- Closes an opening in a robot's roof through which the wiring is reached.
- Roof: flat there, formed from ASA plastic. The opening is 340 mm across and 430 mm long.
- Eight M5 threads in the roof, measured from the opening's middle: six at 187.5 mm to each side and 0 or 215 mm along, and two on the centre line, 232.5 mm before and behind.
- A soft foam frame lies between, 3 mm thick when free, 2 mm when closed.
- Sun and frost change the temperature by 45 K either way. Rain and snow lie on it.
- It is seen from above, and should look like the roof.
- 20 a year.

The lid has to follow the roof in heat and frost. Over the 465 mm between its end screws, an aluminium lid would differ from an ASA roof by about 1.4 mm in 45 K. The screw holes give only a quarter of a millimetre either way. So the lid is ASA as well, and takes the same paint.

It is a flat sheet, 4 mm thick, 410 x 500 mm with 30 mm corners. That overlaps the opening by 35 mm all round, and the screws pass through the foam frame, 17.5 mm from the lid's edge. Eight 5.5 mm holes take the M5 screws.

A CNC router cuts outline and holes in one go and needs no mould. A laser is ruled out: ASA melts and easily catches fire under it, and the fumes contain hydrogen cyanide. A formed lid with a rim would need a mould of its own, which 20 a year don't repay.

The part in FreeCAD (millimetres):

```python
"""Service lid. The opening's middle is at x = 0, y = -285; the lid's underside is on z = 0."""

import FreeCAD as App
import Part
from FreeCAD import Vector

GLASS_T = 4
CLEAR = {3: 3.4, 4: 4.5, 5: 5.5, 6: 6.6, 8: 9, 10: 11, 12: 13.5}
SIDES = (1, -1)
SERVICE_W = 340
SERVICE_L = 430
SERVICE_Y = -285
SERVICE_RIM = 35
SERVICE_SCREWS = [(side * (SERVICE_W + SERVICE_RIM) / 2, SERVICE_Y + k * SERVICE_L / 2) for side in SIDES for k in (-1, 0, 1)] + [(0, SERVICE_Y + end * (SERVICE_L + SERVICE_RIM) / 2) for end in SIDES]

t = GLASS_T
width = SERVICE_W + 2 * SERVICE_RIM
length = SERVICE_L + 2 * SERVICE_RIM

plate = Part.makeBox(width, length, t, Vector(-width / 2, SERVICE_Y - length / 2, 0))
corners = [e for e in plate.Edges if e.BoundBox.ZLength > t / 2]
plate = plate.makeFillet(30, corners)

holes = [Part.makeCylinder(CLEAR[5] / 2, t + 2, Vector(x, y, -1)) for x, y in SERVICE_SCREWS]
result = plate.cut(holes)
Part.show(result)
```
